Design the inner length of a drone's side arm, between the body and a fold. At each end it goes over a round spigot 40.8 mm in diameter and 65 mm long, with an M4 thread in its side 50 mm from the shoulder; the shoulders are 290 mm apart, and the outer one is 50 mm across. Two rotors 757 mm beyond the inner shoulder lift with up to 451 N. Power leads in a 24.5 mm conduit run through it and slide when the arm folds. Water can seep in at the fold. The yearly need is 120.

Where the inner spigot ends, 65 mm out, the tube carries the whole moment alone: 451 N x 0.692 m = 312 N m. A drawn 6061-T6 tube of 45 x 2 mm has a section modulus of 2,780 mm³, so it sees 112 MPa, less than half its yield. Its 41 mm bore leaves 0.1 mm all round the spigots for adhesive, and 45 mm stays inside the 50 mm shoulder.

It is stock tube, sawn to 290 mm and drilled. A 4.2 mm hole 50 mm from each end takes a short screw that pegs the bond. Both holes lie on the side of the tube, at mid-height, where lift hardly stresses it. A 3 mm hole at the lowest point of mid length lets the water out. Lift stretches that side with 99 MPa at full thrust, and the edge of the hole sees about three times as much, so it has to be tested for fatigue. Black anodising protects it.

CAD program (FreeCAD, mm):

```python
"""Inner tube."""

import FreeCAD as App
import Part
from FreeCAD import Vector

DRAIN_D = 3
DECK_CORNER = 243
TUBE_D = 45
TUBE_WALL = 2
PEG_HOLE, PEG_IN = 4.2, 50  # a screw M4 pegs each bonded joint, and ends short of the cable way
FOLD_R = 555
FORK_L = 22
INNER_TUBE_L = FOLD_R - FORK_L - DECK_CORNER
ALONG_X = Vector(1, 0, 0)
ALONG_Y = Vector(0, 1, 0)
DOWN = Vector(0, 0, -1)


def tube(length, pegs=(), drains=()):
    outer = Part.makeCylinder(TUBE_D / 2, length, Vector(0, 0, 0), ALONG_X)
    bore = Part.makeCylinder(TUBE_D / 2 - TUBE_WALL, length, Vector(0, 0, 0), ALONG_X)
    piece = outer.cut(bore)
    for d, x, out in tube_holes(pegs, drains):
        start = Vector(x, 0, 0) + out * (TUBE_D / 2 - 2 * TUBE_WALL)
        piece = piece.cut(Part.makeCylinder(d / 2, 4 * TUBE_WALL, start, out))
    return piece


def tube_holes(pegs, drains=()):
    """Diameter, place along the tube and outward direction of each hole."""
    return [(PEG_HOLE, x, ALONG_Y) for x in pegs] + [(DRAIN_D, x, DOWN) for x in drains]


INNER_TUBE_HOLES = [(PEG_IN, INNER_TUBE_L - PEG_IN), (INNER_TUBE_L / 2,)]  # what seeps in at the fold drains here

result = tube(INNER_TUBE_L, *INNER_TUBE_HOLES)
Part.show(result)
```
